At a walking robot's left knee, the body of the joint drive hangs from the thigh's end plate, which lies 50 mm above the knee axis and has holes for four M6 screws, 7 mm either side of the leg's middle plane, 22 mm ahead of the axis and 27 mm behind. The drive's output face looks toward the other leg, 50.75 mm from the middle plane; counted from it along the axis, the body holds an 80 mm bearing from 9.5 to 22.5 mm under a clamp ring (twelve M4 on 87 mm, meeting it at 11 mm), an 85 mm circular spline from 48.3 mm (sixteen M4 on 75 mm) with a 63.5 mm flexspline turning before it, an 85 mm stator up to 86.5 mm and an 86 mm cap from 93 to 100 mm (four countersunk M3 through the drum's wall at 95.6 mm, 45° off the vertical). It passes 335 N m at the peak, a 7 mm cable leaves to the rear, and two are needed a year.

Drum and foot are one piece, because a joint between them would have to carry the whole 335 N m again. It is milled from a 7075-T6 block, and the bores are finished on one axis.

The drum is 94 mm across. Above it the metal runs up to a flat foot, 76 mm wide and 78 mm from front to rear, which bolts against the thigh.

Over the crown of the 85 mm bore only 7.5 mm of metal is left, too little for an M6 thread. At the given places, 22 mm ahead and 27 mm behind, there are 13.6 and 17.2 mm, and the blind threads end before the bore. The two rows are 49 mm apart, so peak torque pulls 335 / 0.049 / 2 = 3.4 kN on a screw, far below an M6's preload.

Inside, a 67 mm web between bearing and spline takes the spline's sixteen threads. The cable's notch is open at the cap end.

The part in build123d (millimetres):

```python
"""Left knee housing, drawn about the drive's axis: the output face lies at z = 0, +z points away from the other leg, +x ahead, and the foot stands toward -y."""

import math
from typing import NamedTuple
from build123d import *

THIGH = SHANK = 350
X, Y, Z = Vector(1, 0, 0), Vector(0, 1, 0), Vector(0, 0, 1)
HERE = Location()
CUT = Mode.SUBTRACT
LEAD = 0.5  # lead-in chamfer of bores, spigots and seats
NIP = 0.12  # an output bearing's seats are this much shallower than its nominal width, so that the screws clamp the narrowest ring, 0.1 under, too
GAP = 1.5  # between a drive's cap and the cheek beside it


def outline(plane, *corners):
    """A face on the plane with corners (u, v) or (u, v, radius)."""
    if sum(a[0] * b[1] - a[1] * b[0] for a, b in zip(corners, corners[1:] + corners[:1])) < 0:
        corners = corners[::-1]
    spots, turns = [Vector(*c[:2]) for c in corners], []
    for k, (at, corner) in enumerate(zip(spots, corners)):
        back, on = (spots[k - 1] - at).normalized(), (spots[(k + 1) % len(spots)] - at).normalized()
        radius, half = (*corner, 0)[2], math.acos(max(-1, min(1, back.dot(on)))) / 2
        leg = radius / math.tan(half)
        turns.append((at + back * leg, radius and at + (back + on).normalized() * radius * (1 / math.sin(half) - 1), at + on * leg))
    edges = []
    for k, (start, middle, end) in enumerate(turns):
        after = turns[(k + 1) % len(turns)][0]
        if (after - end).dot(spots[(k + 1) % len(spots)] - spots[k]) < -1e-4:
            raise ValueError(f"the radii at {corners[k]} and the next corner overlap")
        if middle:
            edges.append(Edge.make_three_point_arc(start, middle, end))
        if (after - end).length > 1e-6:
            edges.append(Edge.make_line(end, after))
    return plane * Face(Wire(edges))


def box(plane, u0, u1, v0, v1, radius=0):
    return outline(plane, (u0, v0, radius), (u1, v0, radius), (u1, v1, radius), (u0, v1, radius))


def plan(z):
    """Seen from above: u is x, v is y; it extrudes along +z."""
    return Plane.XY.offset(z)


def side(x):
    """Seen from the left: u is y, v is z; it extrudes along +x."""
    return Plane.YZ.offset(x)


def facing(way, at=(0, 0, 0), across=None):
    """A place whose z axis points along way."""
    return Location(Plane(origin=at, z_dir=way, x_dir=across))


def polar(radius, angle):
    return radius * math.cos(math.radians(angle)), radius * math.sin(math.radians(angle))


def chamfered(*steps):
    """The (radius, z) corners of a turned section given as (diameter, z) or (diameter, z, chamfer)."""
    spots, out = [Vector(s[0] / 2, s[1]) for s in steps], []
    for k, (at, step) in enumerate(zip(spots, steps)):
        ends = [at + (spots[j % len(spots)] - at).normalized() * step[2] for j in (k - 1, k + 1)] if len(step) > 2 else [at]
        out += [(end.X, end.Y) for end in ends]
    return out


def turn(*steps, at=HERE, mode=Mode.ADD):
    """Revolves a turned section about the z axis of at."""
    revolve(at * outline(Plane.XZ, *chamfered(*steps)), Axis.Z.located(at), mode=mode)


def sleeve(bore, d, z0, z1):
    return (bore, z0), (d, z0), (d, z1), (bore, z1)


TRIPOD = 6.35  # 1/4-20 UNC
PITCH = {2: 0.4, 2.5: 0.45, 3: 0.5, 4: 0.7, 5: 0.8, 6: 1, TRIPOD: 1.27}
CLEAR = {2: 2.4, 2.5: 2.9, 3: 3.4, 4: 4.5, 5: 5.5, 6: 6.6, TRIPOD: 7}
COUNTERBORE = {2: 4.3, 2.5: 5.1, 3: 6.1, 4: 7.6, 5: 9.2, 6: 10.8}
CAP, SUNK, SELF = "ISO4762", "ISO10642", "TAPPING"


class Screws(NamedTuple):
    """A pattern of screws. A seat lies under a head, its z axis pointing out; grip is what the screw clamps, sink the counterbore over the seat."""

    d: float
    length: float
    grip: float
    seats: list
    sink: float = 0
    kind: str = CAP

    def on(self, *places):
        return self._replace(seats=[place * seat for place in places for seat in self.seats])

    def threads(self, depth):
        """The same pattern as the tapped holes of a bought unit."""
        return [{"male": False, "d": self.d, "pitch": PITCH[self.d], "from": (s * Pos(0, 0, -self.grip)).position, "to": (s * Pos(0, 0, -self.grip - depth)).position} for s in self.seats]


def seats(way, *points):
    return [facing(way, point) for point in points]


def circle(pcd, angles, z, way=Z):
    return seats(way, *((*polar(pcd / 2, a), z) for a in angles))


def radial(d, angles, z):
    return [facing((*polar(1, a), 0), (*polar(d / 2, a), z)) for a in angles]


def every(count, start=0):
    return [start + k * 360 / count for k in range(count)]


def sink_holes(places, *steps, thread=None, reamed=False):
    """Drilled holes, given as (diameter, z) steps along each place's z axis; thread is the size that they are tapped to."""
    tool = Solid.revolve(outline(Plane.XZ, (0, steps[0][1]), *((d / 2, z) for d, z in steps), (0, steps[-1][1])), 360, Axis.Z)
    with Locations(*places):
        add(tool, mode=CUT)


def drill(*patterns):
    """Clearance holes, counterbored or countersunk as the pattern says."""
    for s in patterns:
        hole, foot = (0.1 * round(11 * s.d + 1) if s.kind == SELF else CLEAR[s.d]), -s.grip - 0.3
        if s.kind == SUNK:
            sink_holes(s.seats, (2.24 * s.d + 2, 1), (hole, hole / 2 - 1.12 * s.d), (hole, foot))
        elif s.sink:
            sink_holes(s.seats, (COUNTERBORE[s.d], s.sink), (COUNTERBORE[s.d], 0), (hole, 0), (hole, foot))
        else:
            sink_holes(s.seats, (hole, 0), (hole, foot))


def tap(*patterns, through=0, pointed=False):
    """Tapped holes: blind, with the tap drill's run-out under the thread, or through a wall of that thickness. The drill's point is drawn where it comes near another hole."""
    for s in patterns:
        if s.kind == SELF:
            sink_holes(s.seats, (0.8 * s.d, 0), (0.8 * s.d, -s.length - 1.5))
            continue
        pitch = PITCH[s.d]
        end = -s.grip - through if through else -s.length - 1.6 * pitch
        core, foot = s.d - pitch, end - 2 * pitch
        run_out = () if through else ((core, end), (core, foot), *[(0.1, foot - 0.3 * core)] * pointed)
        sink_holes(s.seats, (s.d, -s.grip / 2), (s.d, end), *run_out, thread=s.d)


class Drive(NamedTuple):
    """One size of joint drive. Its z axis runs inward from the output hub's face."""

    name: str
    d: float  # housing
    screw: float  # of ring, circular spline and output
    flange: tuple  # output hub: diameter, thickness, neck
    output: tuple  # its bolt circle and angles
    ring: tuple  # bearing ring: bolt circle, screws, seal's outside
    roller: tuple  # crossed roller bearing: bore, outside, width
    spline: tuple  # circular spline: outside, width, bolt circle, screws, as on the high-torque cup sets 25 and 20 and the plain cup set 17
    cup: tuple  # flexspline: outside, length to the spline, boss, bore, bolt circle, screws, their size
    wave: tuple  # wave generator: hub, its rise, bore, end screw
    ball: tuple  # shaft bearings: name, bore, inner ring, outside; of clearance C3, since both rings of the front one are pressed
    motor: tuple  # stack, end winding, stator's bore, rotor's bore; the stator is as wide as the spline
    base: tuple  # holes in a cap that carries the drive: bolt circle, angles, screw
    web: float  # housing's bore round the cup
    closing: int  # screws between housing and cap
    lead: float = 6  # its cable
    lid: float = 7  # the cap's thickness
    head_room: float = 1.5  # from the hub's face to the heads of the ring's screws, which the next link turns past
    foot: tuple = ()  # tapped holes in a cap that is bolted down from outside: bolt circle, angles, screw

    z_ring = property(lambda s: s.head_room + s.screw)
    z_roller = property(lambda s: s.flange[1] + 2.5)
    z_face = property(lambda s: s.z_roller + 1.5)  # of the housing: the bearing stands out of it, and centres the ring
    z_washer = property(lambda s: s.z_roller + s.roller[2])
    z_cup = property(lambda s: s.z_washer + 4)
    z_spline = property(lambda s: s.z_cup + s.cup[1])
    z_carrier = property(lambda s: s.z_spline + s.spline[1])
    z_wave = property(lambda s: s.z_carrier + s.wave[1])
    z_ball = property(lambda s: s.z_wave + 1.5)
    z_stack = property(lambda s: s.z_ball + BALL_WIDTH + 3.5)
    z_cap = property(lambda s: s.z_stack + s.motor[0] + s.motor[1] + 1)
    z_rear_ball = property(lambda s: s.length - 10)
    z_lead = property(lambda s: s.length - s.grommet / 2)
    z_sensor = property(lambda s: s.z_washer + 2.2)  # 0.5 clear of the flexspline
    length = property(lambda s: s.z_cap + s.lid)
    grommet = property(lambda s: s.lead + 4)
    half = property(lambda s: (s.length + GAP) / 2)  # from a fork's middle to each cheek


BALL_WIDTH = 5  # of the shaft bearings
SENSOR_D, SENSOR_GROOVE = 3, (2.5, 1.6)  # homing sensor; width and depth of the groove for its lead
LEAD_ANGLE = 180  # where a drive's cable leaves
LEG = Drive("Leg drive", 94, 4, (76, 7, 60), (66, every(16, 11.25)), (87, 12, 68), (50, 80, 13), (85, 10, 75, 16), (63.5, 21.8, 40, 20, 30, 8, 6), (25, 5.2, 11, 6), ("6802", 15, 17.9, 24), (13, 5.5, 63, 51), (), 67, 4, lead=7)
STOCK_LENGTHS = (4, 5, 6, 8, 10, 12, 14, 16, 18, 20, 22, 25, 30, 35, 40, 45, 50, 55, 60)


def reaching(grip, thread):
    return min(length for length in STOCK_LENGTHS if length >= grip + thread - 0.01)


def ring_screws(s, plate=0):
    """They hold the bearing ring; with a plate of that thickness under their heads they mount the drive too."""
    grip = s.z_face - s.z_ring + plate
    return Screws(s.screw, reaching(grip, 1.5 * s.screw), grip, circle(s.ring[0], every(s.ring[1], 180 / s.ring[1]), s.z_ring - plate, -Z))


def spline_screws(s):
    grip = s.spline[1] + 4
    return Screws(s.screw, reaching(grip, 1.5 * s.screw), grip, circle(s.spline[2], every(s.spline[3], 180 / s.spline[3]), s.z_spline + grip), 15)


def cap_screws(s):
    grip = (s.d - s.spline[0] - 1) / 2
    return Screws(3, reaching(grip, 5.5), grip, radial(s.d - 0.4, every(s.closing, 180 / s.closing), s.z_cap + 1.2 + s.lid / 5), kind=SUNK)


def housing_bore(s):
    seat = s.spline[0]
    return ((s.roller[1], s.z_face), (s.roller[1], s.z_washer - NIP), (s.web, s.z_washer - NIP), (s.web, s.z_spline), (seat, s.z_spline), (seat, s.z_cap), (seat + 1, s.z_cap), (seat + 1, s.length))


def housing_holes(s, homing=True):
    tap(ring_screws(s), spline_screws(s))
    drill(cap_screws(s))
    extrude(box(plan(s.length), -s.d, -s.spline[0] / 2 + 2, -s.grommet / 2, s.grommet / 2), -s.grommet, mode=CUT)
    if homing:
        wide, deep = SENSOR_GROOVE
        sink_holes(radial(s.d, [LEAD_ANGLE], s.z_sensor), (SENSOR_D + 0.1, 1), (SENSOR_D + 0.1, (s.web - s.d) / 2 - 1))
        extrude(box(side(deep - s.d / 2), -wide / 2, wide / 2, s.z_sensor - 1, s.z_lead, 1.2), -deep - 1, mode=CUT)


def bore_housing(s, homing=True):
    first, *steps, last = housing_bore(s)
    turn((0, first[1]), (first[0] + 2 * LEAD, first[1]), (first[0], first[1] + LEAD), *steps, (last[0], last[1] - LEAD), (last[0] + 2 * LEAD, last[1]), (0, last[1]), mode=CUT)
    housing_holes(s, homing)


PITCH_AT = facing(X, (-LEG.half, 0, 0), -Y)  # a pitch drive, its output toward the middle and its cable to the rear


def in_drive(at):
    return at.inverse()


KNEE_TOP, FLANGE_T = 50, 12
THIGH_END = KNEE_TOP + FLANGE_T - THIGH
KNEE_SCREWS = Screws(6, 14, 6, seats(Z, *((x, y, THIGH_END - 6) for x, y in ((-7, -22), (7, -22), (-7, 27), (7, 27)))), 7)

link, r = in_drive(PITCH_AT), LEG.d / 2
with BuildPart() as knee:
    turn(*sleeve(0, LEG.d, LEG.z_face, LEG.length))
    extrude(link * outline(side(-38), (-42, KNEE_TOP), (0.2 - r, 2), (r - 1, 8), (36, KNEE_TOP)), 76)
    tap(KNEE_SCREWS.on(link * Pos(0, 0, THIGH)))
    bore_housing(LEG, homing=False)

result = knee.part
```
